Three of these hang a 220 kg delta robot with 15 kg of load from a ceiling frame. An arm swings up through the middle of each.

Radii are from the robot's centre line, depths from the ceiling face.
- Frame: two M16 bolts at radius 320, 46 mm apart across the radius.
- Drive bracket: a vertical face at radius 259, 82 mm wide, its top 23 mm deep. It has M10 threads 22 mm to each side at depths 74 and 102, and 8 mm dowels 32 mm to each side at depth 88, 10 mm proud.
- Arm: 72 mm wide, pivoting at radius 250 and depth 272, rising to 46.5°. Its back is an arch of radius 1,000 mm, tangent to a circle of radius 48 mm round the pivot and to one of 15 mm round the elbow, 620 mm away.
- Stop buffer: 40 mm across, 20 mm high, M10 stud, seat at radius 334 and depth 41, facing outward and 43° down. It gives 7.7 kN.
- Cover supports: M6 on both sides at radius 314, depths 70 and 108.
- Room: radius 245 to 379, 114 mm wide, 128 mm deep.
- 360 a year.

The arm needs the middle, so the block becomes a hood: a back wall on the bracket, a roof on the frame, and a leg on each side of an 88 mm channel. The legs also carry the cover supports.

Each block hangs only 235 × 9.81 / 3 = 768 N. The stop's 7.7 kN blow is ten times that, so I choose ductile iron rather than grey. Sand casting forms the channel, which would be slow to mill from solid 360 times a year.

The roof is 20 mm thick, too little for a deep M16 thread. A cast wedge under its inner part solves two things: its slope faces the arm squarely and seats the buffer, and its bulk takes threads 26 mm deep. The roof's outer edge is chamfered 5 mm on the underside.

The back is recessed 12 mm round the bracket, with 3 mm to spare on each side. One dowel has a round hole and the other a slot, so their distance needn't be exact.

The model, in FreeCAD:

```python
"""Mounting block. A hood over the slot; its back wall bolts to the bracket, its roof to the ceiling frame.
x runs outward from the robot's centre line. z runs up from the height of the arm's pivot; the ceiling face is at z = 272."""

import math
import FreeCAD as App
import Part
from FreeCAD import Vector

MOUNT_H = 272
SHOULDER_R = 250
ARM_L = 620
ARM_UP = 45
PITCH = {2.5: 0.45, 3: 0.5, 4: 0.7, 5: 0.8, 6: 1, 8: 1.25, 10: 1.5, 12: 1.75, 16: 2}
CORE = {3: 2.5, 4: 3.3, 5: 4.2, 6: 5, 8: 6.8, 10: 8.5, 12: 10.2, 16: 14}
CLEAR = {4: 4.5, 5: 5.5, 6: 6.6, 8: 9, 10: 11, 12: 13.5}
POINT = 118
LEAD_IN = 0.5
DOWEL_ROOM = 2  # under a dowel's end
DRAFT = 1
STOCK = 3  # on cast faces that are machined
SLOT_W = 88
LEG_SCREW_R, LEG_SCREWS = 314, (164, 202)  # one over the other, against the cover's overhang
TOWER_FRONT = 259
BLOCK_IN, BLOCK_OUT, BLOCK_W = 247, 376, 108
BLOCK_ROOF, BLOCK_LOW, BLOCK_WALL = 20, 150, 22
BLOCK_CORNER, BLOCK_FILLET, BLOCK_RECESS_CORNER = 10, 3, 3.5
BLOCK_SCREWS = [(y, z) for y in (-22, 22) for z in (170, 198)]  # M10
BLOCK_DOWELS = [(-32, 184), (32, 184)]
BLOCK_SEAT_D, BLOCK_SEAT = 18, 270
WEDGE_LOW, WEDGE_SPAN, ROOF_CHAMFER = 209, (316, 356), 5  # the wedge carries the upper buffer; the roof's edge clears 6 of its stroke
CEILING_R, CEILING_SPAN, CEILING_THREAD_L = 320, 46, 26  # two M16 a block, their midpoint on the 640 circle
DOWEL_D, DOWEL_L = 8, 20
DOWEL_SLOT_L, DOWEL_SLOT_W = 10, DOWEL_D + 0.02  # a dowel that only clocks its piece slides into a slot, 8 F7, which points at the other dowel
DOWEL_DEPTH = DOWEL_L / 2 + DOWEL_ROOM
BUFFER_D = 50
BUFFER_H = 20
BUFFER_THREAD = 10
BUFFER_THREAD_L = 17.5
UPPER_STOP = (224, ARM_UP + 0.3)
ARM_HUB_R = 48
ARM_BACK_R = 1000
BAR_D = 30


def facing(point, normal):
    """A place on a face: z looks out of the metal."""
    return App.Placement(Vector(point), App.Rotation(Vector(0, 0, 1), Vector(normal)))


def placed(shape, place):
    return shape.transformed(place.toMatrix())


def point_length(d):
    return d / 2 / math.tan(math.radians(POINT / 2))


def turned(*corners):
    """A solid of revolution about z through (radius, z) corners."""
    points = [Vector(r, 0, z) for r, z in corners]
    face = Part.Face(Part.makePolygon(points + points[:1]))
    return face.revolve(Vector(0, 0, 0), Vector(0, 0, 1), 360)


def rounded_prism(corners, width):
    """A solid across y, centred, through (x, z, radius) corners."""
    points = [Vector(x, -width / 2, z) for x, z, radius in corners]
    solid = Part.Face(Part.makePolygon(points + points[:1])).extrude(Vector(0, width, 0))
    for x, z, radius in corners:
        if radius:
            solid = solid.makeFillet(radius, [e for e in solid.Edges if (e.CenterOfMass - Vector(x, 0, z)).Length < 0.01])
    return solid


def round_outline(centres, radius, z):
    """A slot around two centres or a rounded rectangle around four, anticlockwise from the one at +x, +y."""
    turn = 360 / len(centres)
    arcs = [Part.makeCircle(radius, Vector(x, y, z), Vector(0, 0, 1), 90 + (i - 1) * turn, 90 + i * turn)
            for i, (x, y) in enumerate(centres)]
    edges = []
    for arc, following in zip(arcs, arcs[1:] + arcs[:1]):
        edges += [arc, Part.makeLine(arc.valueAt(arc.LastParameter), following.valueAt(following.FirstParameter))]
    return Part.Wire(edges)


def drilled(d, depth):
    return turned((0, 0), (d / 2, 0), (d / 2, -depth), (0, -depth - point_length(d)))


def core_depth(d, depth):
    return depth + 3 * PITCH[d]


def tapped(d, depth):
    """A blind thread, drilled three pitches deeper."""
    core, deep = CORE[d], core_depth(d, depth)
    return turned((0, 0), (d / 2, 0), (d / 2, -depth), (core / 2, -depth), (core / 2, -deep), (0, -deep - point_length(core)))


def dowel_slot():
    """A slip fit on a dowel across y, and free along x; with its lead-in."""
    radius, reach = DOWEL_SLOT_W / 2, (DOWEL_SLOT_L - DOWEL_SLOT_W) / 2
    centres = [(reach, 0), (-reach, 0)]
    slot = Part.Face(round_outline(centres, radius, -DOWEL_DEPTH)).extrude(Vector(0, 0, DOWEL_DEPTH))
    lead_in = Part.makeLoft([round_outline(centres, radius, -LEAD_IN), round_outline(centres, radius + LEAD_IN, 0)], True, True)
    return slot.fuse(lead_in).removeSplitter()


def hole_and_slot(first, second, normal):
    """The places of a pair of dowels on a face: the first one's hole, and the slot that points at it."""
    along = Vector(first) - Vector(second)
    return facing(first, normal), App.Placement(Vector(second), App.Rotation(along, Vector(0, 0, 0), Vector(normal), "ZXY"))


def arch_centre(to_hub, to_tip):
    x = (to_hub**2 - to_tip**2 + ARM_L**2) / (2 * ARM_L)
    return Vector(x, -math.sqrt(to_hub**2 - x**2), 0)


BACK_CENTRE = arch_centre(ARM_BACK_R - ARM_HUB_R, ARM_BACK_R - BAR_D / 2)


def on_arch(centre, radius, x):
    return Vector(x, centre.y + math.sqrt(radius**2 - (x - centre.x) ** 2), 0)


def buffer_seat(centre, radius, out, x, angle):
    """Where a buffer stands whose face meets an arch of the arm squarely, in the bracket's axes; z looks at the arm."""
    point = on_arch(centre, radius, x)
    normal = (point - centre).normalize() * out
    arm = App.Placement(Vector(SHOULDER_R, 0, 0), App.Rotation(Vector(0, 0, 1), angle))
    return arm * facing(point + normal * BUFFER_H, normal * -1)


UPRIGHT = App.Placement(Vector(0, 0, 0), App.Rotation(Vector(1, 0, 0), 90))  # a bracket's axes in those of its block
UPPER_SEAT = UPRIGHT * buffer_seat(BACK_CENTRE, ARM_BACK_R, 1, *UPPER_STOP)


def buffer_hole():
    """A spot face and its thread."""
    return Part.makeCylinder(BUFFER_D / 2, 2 * STOCK).fuse(tapped(BUFFER_THREAD, BUFFER_THREAD_L))


def block_channel():
    """The room for the arm, as cast: under the wedge, under the roof, and out past the roof's chamfer."""
    roof, low, run = MOUNT_H - BLOCK_ROOF, BLOCK_LOW - STOCK, ROOF_CHAMFER + 2 * STOCK
    edge = BLOCK_OUT - ROOF_CHAMFER
    x_in = TOWER_FRONT + BLOCK_WALL + BLOCK_CORNER
    x_out = TOWER_FRONT + BLOCK_WALL + BLOCK_OUT - BLOCK_IN - BLOCK_CORNER
    y = SLOT_W / 2 - BLOCK_CORNER
    centres = [(x_out, y), (x_in, y), (x_in, -y), (x_out, -y)]
    top_corner = BLOCK_CORNER - (MOUNT_H - low) * math.tan(math.radians(DRAFT))
    channel = Part.makeLoft([round_outline(centres, BLOCK_CORNER, low), round_outline(centres, top_corner, MOUNT_H)], True, True)
    channel = channel.common(rounded_prism(
        [(BLOCK_IN, low, 0), (edge + run, low, 0), (edge + run, roof + run, 0), (edge, roof, BLOCK_FILLET), (WEDGE_SPAN[1], roof, 2 * BLOCK_FILLET),
         (WEDGE_SPAN[0], WEDGE_LOW, BLOCK_FILLET), (BLOCK_IN, WEDGE_LOW, 0)], 2 * BLOCK_W)).removeSplitter()
    ceiling = [e for e in channel.Edges if min(v.Z for v in e.Vertexes) > low + 1 and e.CenterOfMass.x < edge + run - 0.1]
    return channel.makeFillet(BLOCK_FILLET, [e for e in ceiling if abs(e.CenterOfMass.y) > 1 or e.CenterOfMass.x < WEDGE_SPAN[0] - BLOCK_CORNER])


BLOCK_HOLE, BLOCK_SLOT = hole_and_slot(*[(TOWER_FRONT, y, z) for y, z in BLOCK_DOWELS], (-1, 0, 0))

roof = MOUNT_H - BLOCK_ROOF
height = MOUNT_H - BLOCK_LOW
block = Part.makeBox(BLOCK_OUT - BLOCK_IN, BLOCK_W, height, Vector(BLOCK_IN, -BLOCK_W / 2, BLOCK_LOW))
block = block.cut(block_channel())

# recess for the bracket's tower
recess = Part.makeBox(TOWER_FRONT - BLOCK_IN, SLOT_W, height, Vector(BLOCK_IN, -SLOT_W / 2, roof - height))
recess = recess.makeFillet(BLOCK_RECESS_CORNER, [e for e in recess.Edges if abs(e.Length - (TOWER_FRONT - BLOCK_IN)) < 0.01])
block = block.cut(recess)

for y, z in BLOCK_SCREWS:
    seat = Vector(BLOCK_SEAT, y, z)
    block = block.cut(Part.makeCylinder(CLEAR[10] / 2, BLOCK_WALL, seat, Vector(-1, 0, 0)))
    block = block.cut(Part.makeCylinder(BLOCK_SEAT_D / 2, BLOCK_WALL, seat, Vector(1, 0, 0)))

block = block.cut(placed(drilled(DOWEL_D, DOWEL_DEPTH), BLOCK_HOLE))
block = block.cut(placed(dowel_slot(), BLOCK_SLOT))

for y in (-CEILING_SPAN / 2, CEILING_SPAN / 2):
    block = block.cut(tapped(16, CEILING_THREAD_L).translated(Vector(CEILING_R, y, MOUNT_H)))

block = block.cut(placed(buffer_hole(), UPPER_SEAT))

for z in LEG_SCREWS:
    block = block.cut(Part.makeCylinder(6 / 2, BLOCK_W, Vector(LEG_SCREW_R, -BLOCK_W / 2, z), Vector(0, 1, 0)))

result = block.removeSplitter()
Part.show(result)
```
